Job: keep a live circuit board, at up to 400 V, from the earthed steel tray it sits in.

Datum: middle of the module's front face for x and y; heights from the tray's inner floor.

- Tray: 130 mm between the side walls, 1 mm radius in the floor's corners.
- Space along y: fans end at 34.5, the rear panel starts at 282.
- Board: underside at height 4, edges at x ±63. It runs from y 28 beside the fans, and from 38.5 behind them, to 279; its plug runs on to 293. Screw heads hang 2.4 mm below it.
- Steel posts, 5.4 mm in diameter, rise from the floor at (−58, 113), (58, 113), (1, 137), (58, 253), (9, 269) and (−58, 273), and two more beside the fans at (±58, 33).
- Tabs at the top of the walls reach 9.5 mm inward from the tray's outer faces; their relief slits begin at height 38. The part must get in past them, from above.

Flame-retardant, for warm indoor air. 200,000 pieces a year.

Only 1.6 mm lies between the screw heads and the floor, so the insulation has to be thin. A V0 polycarbonate film of 0.4 mm leaves 1.2 mm of air above it.

The film covers the floor from y 38.5 to 281, and from 24.5 in the corners beside the fans, and turns up both walls in one piece, so there is no seam in the corner nearest the board's edge. The folds have a 1.4 mm outer radius, larger than the tray's 1 mm, and so the film lies flat on floor and wall without riding on the corner. The sides rise 34.2 mm and stay below the tabs' slits. Beside the fans they rise only 15 mm, to stay below the heads of the levers' stop rivets, which come down to 25.2 mm and reach back to y 27.1. The tabs leave 113 mm between them and the film is 130 mm wide, so it isn't enough to flex the sides inward: the floor is bowed too, middle down, to a radius of about 70 mm. That strains a 0.4 mm film by only 0.3%, and it springs flat again below the tabs, when its low front sides are below the rivets too.

Eight holes of 6 mm clear the posts by 0.3 mm all round. The blank is die-cut, its sides are folded hot, and it is bonded in place.

The film runs on beside the fans because the board's front corners start at y 28. If it began at 38.5 all across, the bare walls would be only 2 mm from those corners' edges, half of the 4 mm that live copper needs. With its end at 24.5, the nearest bare wall is √(2² + 3.5²) = 4.03 mm from the board. Between x −50 and 34 the floor is left free for the fans, which stand only 0.3 mm above it.

The film doesn't reach under the whole board. The board's plug, beyond 281, stands over bare steel. No screw heads hang there, so 4 mm of air is left below it. At the board's two back corners the film has to end short of the rear panel: the panel is 3 mm from the board's edge, and the bare wall beyond the film 2.8 mm. Live copper must stay at least 1 mm in from the edges there, to make 4 mm. Nor can the film help at any of the eight posts, which touch the board: live copper must stay 4 mm away from them and from the heads of the screws in them. Both limits are asked of the board's designer, and the layout has to be held to them before it is made; the model below draws only the film.

CAD program (CadQuery, mm):

```python
"""Base liner."""

import cadquery as cq

WIDTH = 132
SHEET = 1
BEND_R = 1
SIDE = WIDTH / 2
POSTS = [(-58, 33), (58, 33), (-58, 113), (58, 113), (1, 137), (9, 269), (58, 253), (-58, 273)]
LINER_T, LINER_YS, LINER_H, LINER_HOLE = 0.4, (38.5, 281), 34.2, 6
CORNER_Y, CORNER_H = 24.5, 15  # beside the fans the film runs on past the board's front corners, below the levers' stop rivets
FAN_BAY = (-50, 34)  # the floor between is left free for the fans

half, (y0, y1) = SIDE - SHEET - BEND_R - LINER_T, LINER_YS
outer_r = BEND_R + LINER_T

# the bent sheet, drawn as a U and extruded along y
liner = (
    cq.Workplane("XZ", origin=(0, y1, 0))
    .moveTo(-half, 0)
    .lineTo(half, 0)
    .tangentArcPoint((outer_r, outer_r))
    .lineTo(half + outer_r, LINER_H)
    .lineTo(half + BEND_R, LINER_H)
    .lineTo(half + BEND_R, outer_r)
    .tangentArcPoint((-BEND_R, -BEND_R))
    .lineTo(-half, LINER_T)
    .tangentArcPoint((-BEND_R, BEND_R))
    .lineTo(-half - BEND_R, LINER_H)
    .lineTo(-half - outer_r, LINER_H)
    .lineTo(-half - outer_r, outer_r)
    .tangentArcPoint((outer_r, -outer_r))
    .close()
    .extrude(y1 - CORNER_Y)
)

holes = (
    cq.Workplane("XY")
    .pushPoints(POSTS)
    .circle(LINER_HOLE / 2)
    .extrude(LINER_T)
)

fan_bay = (
    cq.Workplane("XY", origin=(FAN_BAY[0], CORNER_Y, 0))
    .rect(FAN_BAY[1] - FAN_BAY[0], y0 - CORNER_Y, centered=False)
    .extrude(LINER_T)
)

# what the front corners' sides lack in height
over_corners = (
    cq.Workplane("XY", origin=(-SIDE, CORNER_Y, CORNER_H))
    .rect(WIDTH, y0 - CORNER_Y, centered=False)
    .extrude(LINER_H)
)

result = liner.cut(holes).cut(fan_bay).cut(over_corners)
```
